- Pivot between one upper arm of a car jack and the saddle that it carries.
- Datum: the outer face of the saddle's back wall. The front wall's outer face is 44.9 mm away; both walls are 2.66 mm thick.
- Holes: 11.5 mm in the back wall and in both walls of the arm, 9.5 mm in the front wall.
- The arm is 36 mm wide, sits midway between the walls and must swing freely by about 48°, so the saddle's walls mustn't be squeezed in on it.
- Load: 12 kN from the arm, half to each saddle wall.
- It goes in from the back and must never come out.
- Two to a jack: 400,000 a year, greased once for life.

A plain rivet would pull the walls together and pinch the arm, so this one has a shoulder. The 11.3 mm body ends at the front wall's inner face, 42.3 mm from the head. A 9.3 mm tail goes on through the wall and is spun over to a dome 14 mm across and 4 mm high. The dome clamps the wall against the shoulder, and the arm stays free.

Spinning needs soft steel and the volume suits heading, so it's C10C, cold headed from 7/16 inch wire, phosphated and greased. The 16 x 3 mm head is an easy upset from that wire.

Each end takes 6 kN. The tail sees 6,000 / 68 = 88 MPa of shear. Arm wall and saddle wall are 4.5 mm apart, centre to centre, which bends the body: 6,000 x 4.5 / 142 = 190 MPa.

The part in FreeCAD (millimetres):

```python
"""Saddle rivet."""

import FreeCAD as App
import Part
from FreeCAD import Vector

THICK = 2.66  # 12 gauge, the saddle's walls
PLAY, PIN_PLAY = 0.3, 0.2  # between walls that turn on each other, and off every pivot pin
UPPER_W = 36
BEAD_D = 1.5
RIVET_HOLE, TAIL_HOLE, RIVET_HEAD = 11.5, 9.5, (16, 3)
DOME, HEAD_R = (14, 4), 1
SADDLE_W = UPPER_W + 2 * (PLAY + BEAD_D + THICK)
RIVET_D = RIVET_HOLE - PIN_PLAY
TAIL_D = TAIL_HOLE - PIN_PLAY
DOME_R = (DOME[0] ** 2 / 4 + DOME[1] ** 2) / (2 * DOME[1])
grip = SADDLE_W

dome = Part.makeSphere(DOME_R, Vector(0, 0, DOME_R - DOME[1])).cut(
    Part.makeBox(3 * DOME_R, 3 * DOME_R, 3 * DOME_R, Vector(-1.5 * DOME_R, -1.5 * DOME_R, 0))
)

head = Part.makeCylinder(RIVET_HEAD[0] / 2, RIVET_HEAD[1])
top_edges = [e for e in head.Edges if e.BoundBox.ZMin > RIVET_HEAD[1] / 2]
head = head.makeFillet(HEAD_R, top_edges)
shank = Part.makeCylinder(RIVET_D / 2, grip - THICK, Vector(0, 0, THICK - grip))
tail = Part.makeCylinder(TAIL_D / 2, THICK, Vector(0, 0, -grip))
pin = head.multiFuse([shank, tail, dome.translated(Vector(0, 0, -grip))]).removeSplitter()

result = pin
Part.show(result)
```
